- Carries the magnet rotor of a small servo motor, and turns the wave generator of its reducer.
- Datum: the outer face of the first bearing; all lengths run from there.
- Two 6800 bearings, 10 × 19 × 5 mm, at 0–5 and 34.5–39.5. The first floats on a spring, the second is fixed.
- Rotor: bore 17 mm, 20 mm long, at 11.5–31.5, bonded on.
- Wave generator: bore 8 mm, at 42.5–53.6, held by two M3 set screws at 44.8, 90° apart.
- A 4 mm rod that turns with the fin runs through the whole shaft and must not touch it.
- Torque up to about 0.42 N m, at 500 rpm.
- Runs in oil that may take up a little sea water.
- 80 a year.

Torque hardly matters here: 0.42 N m in the 8 mm end, bored to 5 mm, gives about 5 MPa. Position does matter, so the shaft is turned from one piece of 316, which won't rust if the oil gets damp.

The through bore is 5 mm and leaves the rod half a millimetre all round. Both journals are 10.008 mm, a light press in the bearings, each against a 12 mm shoulder that touches only the inner ring.

The rotor slides on from the first bearing's end and stops against a 19 mm collar at 31.5, so the bond needs no gauge. Its seat, 16.97 mm, runs on to within half a millimetre of the first bearing and shields it from stray adhesive and dirt.

The last 11 mm drop to 7.98 mm for the wave generator. Two milled flats, 4 mm long and 0.5 mm deep, take the set screws. Their burrs stay below the surface, and the generator still comes off.

The part in build123d (millimetres):

```python
"""Fin rotor shaft. The outer face of the first bearing, from which the brief's lengths run, is at z = 18."""

from functools import cache
from build123d import *

K5 = 0.008
SPLINE_W = 6.5
SPLINE_Z = 71.6
GENERATOR_HUB = (18.8, 4.6)
GENERATOR_BORE = 8
SET_FLAT = 0.5
SET_FLAT_L = 4
FIN_MOTOR = (40, 26, 17, 16, 4, 12)
FIN_STACK_Z = 31.5
FIN_BEARING = (10, 19, 5)
FIN_BEARING_Z = (18, 52.5)
ROD_D = 4


def broken(points):
    """A profile of (r, z) corners; a third number chamfers that corner."""
    out = []
    for before, p, after in zip([points[-1], *points], points, [*points[1:], points[0]]):
        here = Vector(*p[:2])
        out += [tuple(here + (Vector(*q[:2]) - here).normalized() * p[2])[:2] for q in (before, after)] if len(p) > 2 else [p]
    return out


def outline(points, plane=Plane.XY):
    with BuildSketch(plane) as shape:
        with BuildLine():
            Polyline(*points, close=True)
        make_face()
    return shape.sketch


def half_section(points):
    return outline(broken(points), Plane.XZ)


SPLINE_LOW = SPLINE_Z - SPLINE_W
SET_SCREW_Z = SPLINE_LOW - GENERATOR_HUB[1] / 2


def fin_rotor_shaft_profile():
    """The rotor's seat runs down to the floating bearing, and shields it."""
    (low, high), journal, seat, bore = FIN_BEARING_Z, (FIN_BEARING[0] + K5) / 2, FIN_MOTOR[2] / 2 - 0.015, ROD_D / 2 + 0.5
    rotor, hub = (low + FIN_BEARING[2] + 0.5, FIN_STACK_Z + FIN_MOTOR[3] + 2), SPLINE_LOW - GENERATOR_HUB[1]
    return [(bore, low - 1), (journal, low - 1, 0.3), (journal, low + FIN_BEARING[2]), (journal + 1, low + FIN_BEARING[2]), (journal + 1, rotor[0]), (seat, rotor[0], 0.3), (seat, rotor[1]),
            (seat + 1, rotor[1]), (seat + 1, high - 1.5), (journal + 1, high - 1.5), (journal + 1, high), (journal, high), (journal, hub), (GENERATOR_BORE / 2 - 0.01, hub),
            (GENERATOR_BORE / 2 - 0.01, SPLINE_Z, 0.3), (bore, SPLINE_Z)]


@cache
def make_fin_rotor_shaft():
    with BuildPart() as shaft:
        revolve(half_section(fin_rotor_shaft_profile()), Axis.Z)
        with Locations((0, 0, SET_SCREW_Z)):
            with PolarLocations(GENERATOR_BORE / 2 - SET_FLAT, 2, angular_range=180):
                Box(2, GENERATOR_BORE, SET_FLAT_L, align=(Align.MIN, Align.CENTER, Align.CENTER), mode=Mode.SUBTRACT)
    return shaft.part


result = make_fin_rotor_shaft()
```
